A small indoor robot toy loses the ball if its driven wheels spin, so it needs tyres that grip on laminate, tiles and short carpet.

The wheel is rigid plastic. Its rim is 54.8 mm across and 6 mm wide. Round its middle runs a bead 0.8 mm high, 1.6 mm wide at the foot and 1.2 mm at the crest. The axle is 30 mm above the floor. The wheel stands in a slot of the body that reaches 33 mm to front and rear of the axle, 5.4 mm inboard and 6.2 mm outboard of the wheel's middle plane.

Each tyre carries 1.4 N and has to pass on 1 N of drive. A kick may push it sideways with 50 N. It should go on without glue. Two per toy, 200,000 a year.

Passing on 1 N under a load of 1.4 N takes a friction coefficient of 0.7, more than hard plastic offers. A soft TPE can reach that, and it moulds like any thermoplastic.

The axle height sets the outside at 60 mm. The bore is 54.0 mm, so the tyre stretches 1.5% on the rim, which adds about 0.7 mm to the outside, and holds itself. An inner groove fits the bead and resists a sideways push. The same groove has to be stripped off the mould's core, which the soft material allows.

The tyre is 5.5 mm wide, 0.25 mm inside the rim on each side, so its edges are backed by the rim. Outer corners are rounded by 0.7 mm.

The tread has 72 cross grooves, 0.9 mm wide and 0.45 mm deep. They leave ribs about 1.7 mm wide and at least 1.75 mm of material beneath, over the bead.

CAD program (build123d, mm):

```python
"""Tyre. Its bore is smaller than the rim, on which it is stretched."""

from build123d import *

WHEEL_D = 60
TYRE_W = 5.5
RIM_D = 54.8
TREAD_RIBS, TREAD_GROOVE, TREAD_DEPTH = 72, 0.9, 0.45
BEAD_W = 1.6
BEAD_H = 0.8
TYRE_GRIP = 0.4
CUT = Mode.SUBTRACT

with BuildPart() as tyre:
    with BuildSketch(Plane.XZ) as section:
        with Locations((RIM_D / 2 - TYRE_GRIP, 0)):
            Rectangle((WHEEL_D - RIM_D) / 2 + TYRE_GRIP, TYRE_W, align=(Align.MIN, Align.CENTER))
            fillet(section.vertices().group_by(Axis.X)[-1], 0.7)
            Polygon((0, -BEAD_W / 2), (BEAD_H, 0.2 - BEAD_W / 2), (BEAD_H, BEAD_W / 2 - 0.2), (0, BEAD_W / 2), align=None, mode=CUT)
    revolve(axis=Axis.Z)
    with PolarLocations(WHEEL_D / 2, TREAD_RIBS, 180 / TREAD_RIBS):
        Box(2 * TREAD_DEPTH, TREAD_GROOVE, TYRE_W, mode=CUT)

result = tyre.part
```
